Forty of these a year form the short sides of the shelves in a small parts rack. Each spans 275 mm between two corners. At the lower shelf the corners are uprights of 30 mm slotted profile, whose slots can hold a screw head; at the top they are cube connectors that pass an M6 screw through a 5 mm wall. A shelf sheet 6 mm thick must be held along the rail's inner side, at mid-height. Allow for the shelf's whole 100 N resting on the middle of one rail.

A slotted 30 x 30 profile in 6063 holds the sheet in its own slot and matches the uprights, so I only saw it to 275 mm and tap it. Both ends get an M6 thread in the core, 24 mm deep. That one joint suits both kinds of corner: a screw head caught in the upright's slot below, or a screw through the cube's wall above. All four short rails in a rack are therefore the same.

With 100 N at mid-span the moment is 6.9 N·m. The section has about 36,000 mm⁴, so the stress is close to 3 MPa. No holes cross the rail, so it keeps its full section where the load is greatest. The profile is bought anodised.

CAD program (CadQuery, mm):

```python
"""Rack short rail, drawn standing on one end: its length runs up z from 0, while in the rack it lies level."""

import cadquery as cq

RACK_P, SLOT, RACK_LIP, CHAMBER, SLOT_DEPTH, CORE, PROFILE_R = 30, 6.2, 2.5, 14, 9, 5, 3
WEB = 1.8  # a slot's slanted wall stands this far from the diagonal, measured along x or y
CORE_THREAD = 24
RACK_XS = (-1015, -710)
RACK_SHORT = RACK_XS[1] - RACK_XS[0] - RACK_P

length = RACK_SHORT
m = 6

face, floor = RACK_P / 2, RACK_P / 2 - SLOT_DEPTH
half = [
    (floor - WEB, floor),
    (CHAMBER / 2, CHAMBER / 2 + WEB),
    (CHAMBER / 2, face - RACK_LIP),
    (SLOT / 2, face - RACK_LIP),
    (SLOT / 2, face),
]
slot = cq.Workplane("XY").polyline(half + [(-x, y) for x, y in reversed(half)]).close().extrude(length)

void = face - CHAMBER / 2 - 4.4
spacing = RACK_P - void - 4.4
voids = cq.Workplane("XY").rarray(spacing, spacing, 2, 2).rect(void, void).extrude(length)

bar = (
    cq.Workplane("XY")
    .rect(RACK_P, RACK_P)
    .extrude(length)
    .edges("|Z")
    .fillet(PROFILE_R)
    .cut(voids)
)
for turn in (0, 90, 180, 270):
    bar = bar.cut(slot.rotate((0, 0, 0), (0, 0, 1), turn))

bar = bar.cut(cq.Workplane("XY").circle(CORE / 2).extrude(length))
for end in (0, length - CORE_THREAD):
    bar = bar.cut(cq.Workplane("XY", origin=(0, 0, end)).circle(m / 2).extrude(CORE_THREAD))

result = bar
```
